Inside a prosthetic thumb, a hard piece must carry the soft pad and turn on the end joint when a link pushes it. Origin: the end joint's axis, at mid-width; −x toward the fingertip, +z toward the pad, y across.

Requirements:
- Turn about 40° on a 2.96 mm steel shoulder between two shell bosses, 5.8 mm across, whose faces stand at y = −3.3 and y = 4.3.
- Hold a 2 mm steel pin, grooved over half its length and pressed in, 5.5 mm below the axis. The link runs on it from y = 6.4 to 7.9.
- Stay within y = ±8.7, the shells' inner sides.
- Carry a solid rubber pad that is bonded on and reaches 20 mm ahead of the axis. The rubber should stay thick on the pad side.
- Take 34 N, pressed on the pad 12 mm ahead of the axis.
- Keep working when damp.

We build 400 thumbs a year.

The tip is a bell crank: the pad pushes on one arm and the link on the other. I mould it in PA6-GF30 between two plates, since all its holes run across, and ream the bores afterwards so that joint and pin stay parallel.

At the joint the lug is 7 mm wide, which leaves 0.3 mm to each shell boss. At the link's pin it is 12.2 mm wide. That gives the pressed pin a long seat and ends 0.3 mm short of the link.

The arm in the rubber is an oval tongue, 9 × 4 mm, reaching 14 mm ahead of the joint. It lies 5.5 mm below the axis, in line with the pin and away from the pad, so most of the rubber is where things are pinched. At its root, 34 N × 9 mm gives about 22 MPa. A sharp inside corner there would at least double that stress, and glass-filled nylon cracks from such corners, so the tongue runs into the lug with a 0.5 mm radius. That leaves a peak of about 1.8 × 22 = 40 MPa, well under half of the 110 MPa or so that damp PA6-GF30 bears. The oval's sides have no sharp edge to cut the rubber, and its width keeps the pad from rolling. Its end is cut off square, which would put a sharp rim 2 mm from where the load presses, so that rim is rounded to 0.5 mm as well. I ask the pad's designer to round the end of its hole by the same 0.5 mm, so that rubber and not a ring of glue lies against the rim.

CAD program (CadQuery, mm):

```python
"""Thumb tip. The brief's origin, on the end joint's axis, stands here at x = -54, y = 0, z = -3.5."""

from math import radians, tan
import cadquery as cq

DRAFT_ANGLE = 0.6
DRAFT = tan(radians(DRAFT_ANGLE))
PLAY = 0.3  # between plastic faces and what moves past them
PIVOT_D = 3
LINK_PIN = 2
COUPLER_T = 1.5
END_JOINT = (-54, -3.5)
END_LEVER = (0, -5.5)
THUMB_LINK_Y = 7.15
SIDES = (-1, 1)

END_PIN = (END_JOINT[0] + END_LEVER[0], END_JOINT[1] + END_LEVER[1])

TIP_LUG_Y = (-3, 4)
BONE_ROUND = 0.5  # at the tongue's root, where a sharp corner would crack, and at the rim of its end
TIP_SIDE = THUMB_LINK_Y - COUPLER_T / 2 - PLAY

# one half, rounded and then mirrored
lever = (
    cq.Workplane("XZ", origin=(END_JOINT[0], 0, (END_JOINT[1] + END_PIN[1]) / 2))
    .slot2D(-END_LEVER[1] + 2 * 2.8, 2 * 2.8, 90)
    .extrude(TIP_SIDE, taper=DRAFT_ANGLE)
)

# The tongue's section, as far as it lies on the -Y side.
thumb_bone = (
    cq.Workplane("YZ", origin=(-68, 0, -9))
    .ellipseArc(4.5, 2, 90, 270, startAtCurrent=False)
    .close()
    .extrude(13)
)

tip = (
    lever.union(thumb_bone)
    .faces("%EXTRUSION")
    .edges()
    .filter(lambda e: e.Center().y < -1)  # root and rim, not the edges at mid-width
    .fillet(BONE_ROUND)
)
tip = tip.union(tip.mirror("XZ"))

for s, y in zip(SIDES, TIP_LUG_Y):
    tip = tip.cut(
        cq.Workplane(
            obj=cq.Solid.makeCone(
                6.5 / 2,
                6.5 / 2 + DRAFT * 5,
                5,
                cq.Vector(END_JOINT[0], y, END_JOINT[1]),
                cq.Vector(0, s, 0),
            )
        )
    )

for point, d in ((END_JOINT, PIVOT_D), (END_PIN, LINK_PIN)):
    tip = tip.cut(
        cq.Workplane("XZ").moveTo(*point).circle(d / 2).extrude(TIP_SIDE + 1, both=True)
    )

result = tip
```
